This plate is the underside of a small quadcopter: it clamps four arm roots, each 8 mm wide, against a plate above and carries two upright camera plates at the nose. From the middle of the flight controller, x left and y aft, the M2 arm screws are at (±12.75, ±20.6), (±20.7, −21.3) and (±18.0, 26.7); the front arms point 5° forward of abeam and the rear arms 49.3° aft. M2 screws enter the camera plates at (±12.75, −51.5) and (±12.75, −41), the front pair under a skid that lies flat on the plate. Controller screws on 20 or 25.5 mm squares are fitted from below, and their 3.5 mm heads must pass through. Thrust makes each rear root press down with up to 22 N at its inner screw. Flat ground is 2 mm below, often wet grass, and 1,000 are needed a year.

The skid lies flat over the front screws, so their heads must be flush, and flush arm screws don't catch in grass. I take 1.5 mm phenolic laminate: a 90° countersink from 4 mm down to the 2.1 mm hole is 0.95 mm deep and leaves 0.55 mm of straight hole. Ten holes are sunk. The rear camera pair, clear of the skid, stays plain.

The plate is routed underside up, so profile, holes and countersinks share one set-up. The close 2.1 mm holes limit play in the arms.

Lobes 8.6 mm wide follow each arm to 14.2 mm from its inner screw, so the whole width of the root is backed. Four diagonal slots, 3.9 mm wide, pass the controller's screw heads on either hole square. Windows between the load paths take out weight, and their 0.8 mm corners suit a small cutter.

The part in CadQuery (millimetres):

```python
"""Bottom plate."""

import math
import cadquery as cq

PLATE_T = 1.5
ROOT_HOLE_D = 2.1  # close fit, against play in the arms
SINK_D = 4
POST_X, POST_Y = 12.75, 20.6
CAGE_FRONT_Y = -51.5  # under the skid
CAGE_REAR_Y = -41
FRONT_SWEEP = -5
REAR_SWEEP = 49.3
ROOT_PITCH = 8
OUTLINE_R = 1.5
WINDOW_R = 0.8
LOBE_HALF, LOBE_CORNER = 4.3, 1.8
BOTTOM_LOBE = 14.2
BOARD_SQUARES = (20, 25.5)  # controller and transmitter standards 20 x 20 and 25.5 x 25.5, M2
BOARD_HEAD_D = 3.9  # passes an M2 button head
WAIST = [(19, -17), (17.3, -15), (17.3, -10.5), (13, -6), (13, 6), (17.3, 10.5), (17.3, 19.3)]
NOSE = [(6, -51.5), (9.5, -54.8), (14.6, -54.8), (16.3, -52.4), (16.3, -47.5), (14.2, -45)]
BOTTOM_NECK = [(15.4, -42.5), (15.4, -39.3), (13, -36.5), (13, -31), (16.3, -25.3)]
BOTTOM_END = [(13.9, 28.5), (9, 28.5), (7, 29.8)]
BOTTOM_CENTRE_WINDOWS = [
    [(4.5, -49), (5.3, -46.7), (0, -41.4)],
    [(0, -32.9), (6, -28.6), (8.8, -24.6)],
    [(9.3, -18.4), (4, -13.7)],
    [(4.5, 13), (8.2, 16.4)],
    [(7, 18.8), (7, 25.2)],
]
BOTTOM_SIDE_WINDOWS = [[(2, -38.3), (6, -42.6), (7.8, -38), (8.3, -31.2), (2, -36)]]
CROSS_WINDOW = [(1.8, 2), (9.3, 2), (9.3, 4.7), (6.3, 5.8), (4.8, 8), (4.6, 10), (1.8, 10)]  # four, round the controller's centre


def both_sides(half):
    """A symmetric polygon from its left half."""
    return half + [(-x, y) for x, y in reversed(half) if x]


def with_twins(polygons):
    return [side for p in polygons for side in (p, [(-x, y) for x, y in reversed(p)])]


def pairs(*points):
    return [(side * x, y) for x, y in points for side in (1, -1)]


def on_arm(front, along, across=0):
    """A place on a left arm, measured from its inner screw; across is positive aft."""
    sweep = math.radians(FRONT_SWEEP if front else REAR_SWEEP)
    return (POST_X + along * math.cos(sweep) - across * math.sin(sweep),
            (-POST_Y if front else POST_Y) + along * math.sin(sweep) + across * math.cos(sweep))


def lobe(front, reach):
    return [on_arm(front, reach - LOBE_CORNER, -LOBE_HALF), on_arm(front, reach, LOBE_CORNER - LOBE_HALF),
            on_arm(front, reach, LOBE_HALF - LOBE_CORNER), on_arm(front, reach - LOBE_CORNER, LOBE_HALF)]


FRONT_POSTS = pairs(on_arm(True, 0))
REAR_POSTS = pairs(on_arm(False, 0))
NUTS = pairs(on_arm(True, ROOT_PITCH), on_arm(False, ROOT_PITCH))
CAGE_FRONTS, CAGE_REARS = (pairs((POST_X, y)) for y in (CAGE_FRONT_Y, CAGE_REAR_Y))
BOARD_SLOT = tuple(s / math.sqrt(2) for s in BOARD_SQUARES)
BOTTOM_OUTLINE = both_sides(NOSE + BOTTOM_NECK + lobe(True, BOTTOM_LOBE) + WAIST + lobe(False, BOTTOM_LOBE) + BOTTOM_END)
BOTTOM_WINDOWS = [*map(both_sides, BOTTOM_CENTRE_WINDOWS), *with_twins([*BOTTOM_SIDE_WINDOWS, CROSS_WINDOW, [(x, -y) for x, y in reversed(CROSS_WINDOW)]])]


def rounded(points, radius):
    """A polygon with rounded corners."""
    return cq.Sketch().polygon([*points, points[0]]).vertices().fillet(radius).reset()


def diagonal_slots(radii, width):
    """Four radial slots at 45 degrees, which take two hole patterns."""
    return (
        cq.Workplane("XY")
        .polarArray(sum(radii) / 2, 45, 360, 4)
        .slot2D(radii[1] - radii[0] + width, width)
        .extrude(PLATE_T)
    )


def plate_shape(outline, windows, outline_r=OUTLINE_R):
    openings = cq.Workplane("XY").placeSketch(*[rounded(window, WINDOW_R) for window in windows]).extrude(PLATE_T)
    return cq.Workplane("XY").placeSketch(rounded(outline, outline_r)).extrude(PLATE_T).cut(openings)


plate = plate_shape(BOTTOM_OUTLINE, BOTTOM_WINDOWS).cut(diagonal_slots(BOARD_SLOT, BOARD_HEAD_D))

# the underside's y axis points forward
result = (
    plate.faces("<Z").workplane(origin=(0, 0, 0))
    .pushPoints([(x, -y) for x, y in FRONT_POSTS + REAR_POSTS + NUTS + CAGE_FRONTS])
    .cskHole(ROOT_HOLE_D, SINK_D, 90)
    .pushPoints([(x, -y) for x, y in CAGE_REARS])
    .hole(ROOT_HOLE_D)
)
```
